Floor of a quadcopter's frame and of its sealed electronics bay. Datum: centre, nose toward -y; mm.
- Arm clamps: M3 screws at radii 122 and 160, 19 either side of each 45° diagonal; 3 mm dowels on the diagonals at 122.
- Legs and spacers, M3: (±66, ±48), (±95, ±30), (±95, ±66), (±48, 162), (±48, -133), (±48, -162).
- Flush M3 studs: (±22.5, ±22.5), (±47, 0), (±47, 44), x 8 and 36 at y 115 and 165, x -16 and 40 at y -92.
- Grommets for 10 mm holes: x -4, 13, 30 at y -150; x 7, 22, 37 at y 140; (26, 64).
- M6 antennas: (114, 140), (-40, -100).
- Cover tabs 1.6 x 12: (±100.5, ±48).
- Bay seal, 4 wide, through (66, 48), (78.5, 57.3), (57.3, 78.5), (48.5, 172), mirrored both ways, with an 11 mm eye round each screw at (±66, ±48), (±48, 162), (±48, -133), (±48, -162).
- Radios on the upper face: 48 x 28 at (12, -92), cooled through the plate; 22 x 34 at (-32, -74), on foam.
- Each arm lifts 34 N at radius 500; landings bring 700 N.
- Salt spray; 120 yearly.

All the interfaces lie in one plane, so this is a flat plate of 2 mm 6061, laser-cut and, once milled, anodised against salt.

The outline follows the loads. Four ears, 52 mm wide, run out under the arm clamps, and a tongue at each end carries the spacers there. The inner corners where the ears meet the waist and tongues have 16 mm radii, because the arms' bending passes there. One antenna stands 180 mm from the centre, beyond the ear's end at 167, so that ear alone has a lobe out to 189.

The mill then cuts 19 pockets, 1 mm deep, in the upper face. They save about 45 g. They stay inside the seal line, where the bay keeps them dry, and clear of every stud and grommet, which keep the full 2 mm. A 0.3 mm chamfer on both faces breaks the outline for the hands.

CAD program (FreeCAD, mm):

```python
"""Lower plate. The bay's floor: flush studs, tight grommets and a sealed antenna fill all its holes there."""

import math
import FreeCAD as App
import Part
from FreeCAD import Vector

ARM_ANGLES = (225, 315, 45, 135)  # front right, front left, rear left, rear right
M3_CLEAR = 3.4
STUD_HOLE = 3


def polar(r, angle):
    return (r * math.cos(math.radians(angle)), r * math.sin(math.radians(angle)))


def on_arm(r, across, angle=45):
    """A place r along an arm and so far to its left."""
    (x, y), (u, v) = polar(r, angle), polar(across, angle + 90)
    return (x + u, y + v)


def four(x, y, cx=0, cy=0):
    return [(cx + x, cy + y), (cx - x, cy + y), (cx - x, cy - y), (cx + x, cy - y)]


PLATE_T = 2
WAIST, EAR_R, EAR_HALF, PLATE_CORNER, EAR_BLEND = 104, 167, 26, 4, 16
TONGUE_ROOT, TONGUE_HALF, TONGUE_END = 70, 52, 176
EDGE_BREAK = 0.3
FINGER_D = 12
POCKET_DEPTH, POCKET_CORNER = 1, 5  # lightening pockets in the upper face, inside the dry bay and clear of its seal, studs and radios
FLOOR_PITCH, TONGUE_XS = 33, (-28, 0, 28)
LOWER_POCKETS = {  # width and length: middles
    (34, 30): [*((0, k * FLOOR_PITCH - 58) for k in range(5)), *four(44.5, 22), (37, -58)],
    (30, 30): [(35, 93), (-35, 93)],
    (40, 26): [(-21, 124), (-21, 153)],
    (25, 30): [(x, -125) for x in TONGUE_XS],
    (25, 22): [(TONGUE_XS[0], -155), (-35, 63)],
}
CLAMP_RS = (122, 160)
CLAMP_BOLT = 19
CLAMP_SCREWS = [on_arm(r, s * CLAMP_BOLT, a) for a in ARM_ANGLES for r in CLAMP_RS for s in (1, -1)]
DOWEL_HOLE = 3.1
DOWELS = [polar(CLAMP_RS[0], a) for a in ARM_ANGLES]
COVER_T = 1.6
TAB_L = 12
TAB_PLAY = 0.25
SIDE_X = 100.5
SIDE_TAB = 48
BAY_X = 66
GROMMET_HOLE = 10
LEG_Y = 48
SOCKET_SCREWS = [(BAY_X, 0), (95, 18), (95, -18)]  # x, and y from the leg
SOCKET_SPACERS = [(sx * x, sy * LEG_Y + y) for x, y in SOCKET_SCREWS for sx, sy in four(1, 1)]
TONGUE_POST = (48, 162)
TAIL_SPACERS = four(*TONGUE_POST)[:2]
NOSE_BOLTS = [(s * TONGUE_POST[0], y) for s in (1, -1) for y in (-133, -TONGUE_POST[1])]
BALL = (42, 140, 58)
POD_AT = (22, BALL[1])
HANGER_POSTS = four(14, 25)
POD_LEADS = (-15, 0, 15)
BOARD_HOLES = four(22.5, 22.5)  # 45 mm square
RADIO_AT = (12, -92)
RADIO_EARS = [(28, 0), (-28, 0)]
WHIP_AT, STUB_AT, ANTENNA_HOLE = (114, 140), (-40, -100), 6.4
BELLY_Y = 22
BELLY_SCREWS = four(47, 22)
NOSE_GROMMETS = [(x, -150) for x in (-4, 13, 30)]
LOWER_GROMMETS = [(26, 64), *((POD_AT[0] + x, POD_AT[1]) for x in POD_LEADS)]
RADIO_STUDS = [(RADIO_AT[0] + x, RADIO_AT[1] + y) for x, y in RADIO_EARS]
HANGER_STUDS = [(POD_AT[0] + x, POD_AT[1] + y) for x, y in HANGER_POSTS]
BELLY_STUDS = [(x, BELLY_Y + y) for x, y in BELLY_SCREWS]


def all_round(quarter):
    """A closed line, symmetric both ways, from its corners in the first quadrant."""
    half = quarter + [(-x, y) for x, y in reversed(quarter)]
    return half + [(-x, -y) for x, y in half]


def rims(plate):
    """On both faces of a flat piece, the edges of its outline and of the openings that a finger enters."""
    flats = [face for face in plate.Faces if abs(face.normalAt(0, 0).z) > 0.99]
    return [edge for face in flats for wire in face.Wires if wire.Length > math.pi * FINGER_D for edge in wire.Edges]


def rounded(points, radii):
    """A flat face from its corners and the radius at each."""
    corners = [Vector(x, y, 0) for x, y in points]
    arcs = []
    for i, (p, r) in enumerate(zip(corners, radii)):
        u = (corners[i - 1] - p).normalize()
        v = (corners[(i + 1) % len(corners)] - p).normalize()
        half = u.getAngle(v) / 2
        reach = r / math.tan(half)
        middle = p + (u + v).normalize() * (r / math.sin(half) - r)
        arcs.append(Part.Arc(p + u * reach, middle, p + v * reach))
    edges = []
    for arc, following in zip(arcs, arcs[1:] + arcs[:1]):
        edges += [arc.toShape(), Part.LineSegment(arc.EndPoint, following.StartPoint).toShape()]
    return Part.Face(Part.Wire(edges))


def pocket_plan(pockets):
    return [rounded(four(w / 2, l / 2, x, y), [POCKET_CORNER] * 4) for (w, l), middles in pockets.items() for x, y in middles]


def plate_outline():
    """Waist, four ears along the arms, and a tongue at each end."""
    lean = EAR_HALF * math.sqrt(2)
    points = all_round([(WAIST, WAIST - lean), on_arm(EAR_R, -EAR_HALF), on_arm(EAR_R, EAR_HALF), (TONGUE_ROOT, TONGUE_ROOT + lean), (TONGUE_HALF, TONGUE_END)])
    points[2:3] = [on_arm(EAR_R, 6), on_arm(EAR_R + 22, 10), on_arm(EAR_R + 22, EAR_HALF)]
    roots = four(WAIST, WAIST - lean) + four(TONGUE_ROOT, TONGUE_ROOT + lean)
    radii = [PLATE_CORNER if min(math.dist(p, q) for q in roots) > 1 else EAR_BLEND for p in points]
    openings = [Part.Face(Part.Wire(Part.makeCircle(M3_CLEAR / 2, Vector(x, y, 0)))) for x, y in SOCKET_SPACERS + TAIL_SPACERS + NOSE_BOLTS]
    w, l = COVER_T + 2 * TAB_PLAY, TAB_L + 2 * TAB_PLAY
    openings += [Part.makePlane(w, l, Vector(x - w / 2, y - l / 2, 0)) for x, y in four(SIDE_X, SIDE_TAB)]
    return rounded(points, radii).cut(openings).Faces[0]


def holes(diameter, places):
    return [Part.makeCylinder(diameter / 2, PLATE_T + 2, Vector(x, y, -1)) for x, y in places]


plate = plate_outline().extrude(Vector(0, 0, PLATE_T))
plate = plate.makeChamfer(EDGE_BREAK, rims(plate))
plate = plate.cut([face.translated(Vector(0, 0, PLATE_T)).extrude(Vector(0, 0, -POCKET_DEPTH)) for face in pocket_plan(LOWER_POCKETS)])
plate = plate.cut(
    holes(M3_CLEAR, CLAMP_SCREWS)
    + holes(DOWEL_HOLE, DOWELS)
    + holes(STUD_HOLE, BOARD_HOLES + BELLY_STUDS + HANGER_STUDS + RADIO_STUDS)
    + holes(GROMMET_HOLE, NOSE_GROMMETS + LOWER_GROMMETS)
    + holes(ANTENNA_HOLE, [WHIP_AT, STUB_AT])
)

result = plate
Part.show(result)
```
